Four of these hold a hob's glass top down to its sheet-steel tray, so the yearly need is 160,000.

Take the top of the tray's floor as height zero, and the outer edge of its flat as the datum line; the wall curves up beyond it. The glass's underside is 41.2 mm up. It is joined by silicone adhesive in a 1 mm layer, and needs at least 1,000 mm² at each bracket, starting no nearer the line than 3 mm.

Two M4 screws come up through the floor, 11 mm inboard of the line and 50 mm apart. One holds the bracket. The other belongs to a worktop clamp, pulls downwards and reaches up to 15 mm above the floor. Nobody can reach inside with a spanner once the glass is on.

Squeezed seals push the glass up with a steady 100 N or so at each bracket. It is warm and sometimes damp in there.

The bracket has to join two parallel faces, 40.2 mm apart once the adhesive has its 1 mm. A channel does this in one strip: a foot on the floor, an upright leg and a lip under the glass, both flanges pointing inboard.

The lip is 18 mm deep and 80 mm wide. Less the bend, that leaves 15 × 80 = 1,200 mm² for the adhesive. The steady 100 N acts about 10 mm from the leg, so the bend sees 1,000 N·mm over a section of 30 mm³, or 33 MPa. Galvanised steel, 1.5 mm thick, carries that easily and resists the damp.

Since no spanner reaches inside, the two 5.4 mm holes take M4 clinch nuts. They stand clear of the bend, so they stay round.

At 160,000 a year a progressive die pierces, bends and cuts off. Inner bend radii equal the sheet's thickness, and the die overbends a little so that the flanges spring back parallel.

The model, in FreeCAD:

```python
"""Glass bracket. A bracket: foot along x with the screw holes, leg along z, and a lip for the glass."""

import FreeCAD as App
import Part
from FreeCAD import Vector

TRAY_H = 41
TRAY_T = 0.8
PILOT = 2.7
CLINCH_D = 5.4
ANGLE_T = 1.5
NUT_IN = 11
NUT_OFF = 25
ANGLES = {"Glass bracket": (80, 18.5, TRAY_H - TRAY_T, 18, [(NUT_IN, -NUT_OFF), (NUT_IN, NUT_OFF)], CLINCH_D),
          "Rail bracket": (20, 26, 22, 0, [(18, 0)], PILOT)}  # width, foot, leg, lip, holes and their size

name = "Glass bracket"

width, foot, leg, lip, holes, d = ANGLES[name]
inside = [(ANGLE_T, ANGLE_T)]
outside = [(0, 0)]
if lip:
    end = [(ANGLE_T, leg - ANGLE_T), (lip, leg - ANGLE_T), (lip, leg), (0, leg)]
    inside.append((ANGLE_T, leg - ANGLE_T))
    outside.append((0, leg))
else:
    end = [(ANGLE_T, leg), (0, leg)]


def edges_at(shape, corners):
    """The edges along y through the given (x, z) corners."""
    middles = [Vector(x, 0, z) for x, z in corners]
    return [e for e in shape.Edges if any(e.CenterOfMass.distanceToPoint(m) < 1e-4 for m in middles)]


profile = [(0, 0), (foot, 0), (foot, ANGLE_T), (ANGLE_T, ANGLE_T), *end, (0, 0)]
wire = Part.makePolygon([Vector(x, -width / 2, z) for x, z in profile])
angle = Part.Face(wire).extrude(Vector(0, width, 0))
# the bends
angle = angle.makeFillet(ANGLE_T, edges_at(angle, inside))
angle = angle.makeFillet(2 * ANGLE_T, edges_at(angle, outside))

screws = [Part.makeCylinder(d / 2, 3 * ANGLE_T, Vector(x, y, -1.5 * ANGLE_T)) for x, y in holes]

result = angle.cut(screws)
Part.show(result)
```
